- Cushions the landing of a swinging aluminium lever when a grinding wheel runs off its work.
- Sits in a round recess in the lever, 22 mm across and 2 mm deep. Datum: the lever's surface round the recess.
- Meets a flat steel foot, 24 mm across and parallel to that surface at contact. The foot can be set from 4 to 8 mm above the datum.
- Worst blow: estimated at 2.4 kN, square to the face, with 3.3 J to absorb.
- Must not fall out in any attitude.
- Grit and dust, no oil bath.
- One per tool, 50 a year.

Metal on metal would turn 3.3 J into a far harder blow, so the pad is polyurethane (TPU) of 90 Shore A, which also resists grit. At 50 a year it is turned from rod and needs no mould.

It is 17 mm across, which leaves 2.5 mm all round, since it swells by over 2 mm a side when struck. An elastic adhesive on the recess's floor holds it, and a loose ring centres it while that sets. The gap stays free of adhesive. Dust packed there would stiffen the pad, so it is blown out at each service. The contact face, less its 0.5 mm chamfer, is 16 mm across or 200 mm². 2.4 kN then makes 12 MPa. The 24 mm foot covers the whole face, so no edge cuts into it.

At 9 mm thick, 2 mm lie in the recess and 7 mm stand out of it. As its side is free, all 9 mm can compress. Contact is 7 mm above the datum, which leaves the foot 1 mm of adjustment upward and 3 mm downward. Both ends are alike, so it cannot be fitted wrongly.

The blow sets that height. To take 3.3 J at a peak of 2.4 kN the pad must give at least 2 × 3.3 / 2.4 = 2.75 mm. That is 31% of 9 mm, and solid TPU should stay near 30%. A pad that filled the recess, with 6 mm free, would have to give 46%. At 90 Shore A it would give only about 1.5 mm, and the blow would rise to 2 × 3.3 / 1.5 = 4.4 kN or more.

TPU of 90 Shore A has a modulus of about 20 MPa, which the pad's held faces raise to 29 MPa. Over its section of 227 mm² that makes 29 × 227 / 9 = 730 N/mm, so 3.3 J press it in by 3.0 mm, or 33%, at 2.2 kN. A quick blow finds TPU stiffer: if half as stiff again, the pad gives 2.5 mm and the blow is 2.7 kN. So the landing force is to be measured on the first tool. If it passes 2.4 kN, the pad is made of 85 Shore A, which is about a third softer and would bring 2.7 kN down to 2.2 kN. Before the pad is made, the designers of the lever and of the foot's screw must check them for 3 kN.

The model, in CadQuery:

```python
"""Stop pad. The origin is in the middle of its lower face, on the recess's floor, 2 mm below the datum; z points toward the foot."""

import cadquery as cq

LEAD = 0.5
PAD_D = 17  # 2.5 mm clear of the recess's wall all round, so that the whole height can compress and swell
PAD_T = 9  # TPU of 90 Shore A: gives about 3 mm in the worst blow

pad = (
    cq.Workplane("XY")
    .circle(PAD_D / 2)
    .extrude(PAD_T)
    .faces("<Z or >Z")
    .edges()
    .chamfer(LEAD)
)

result = pad
```
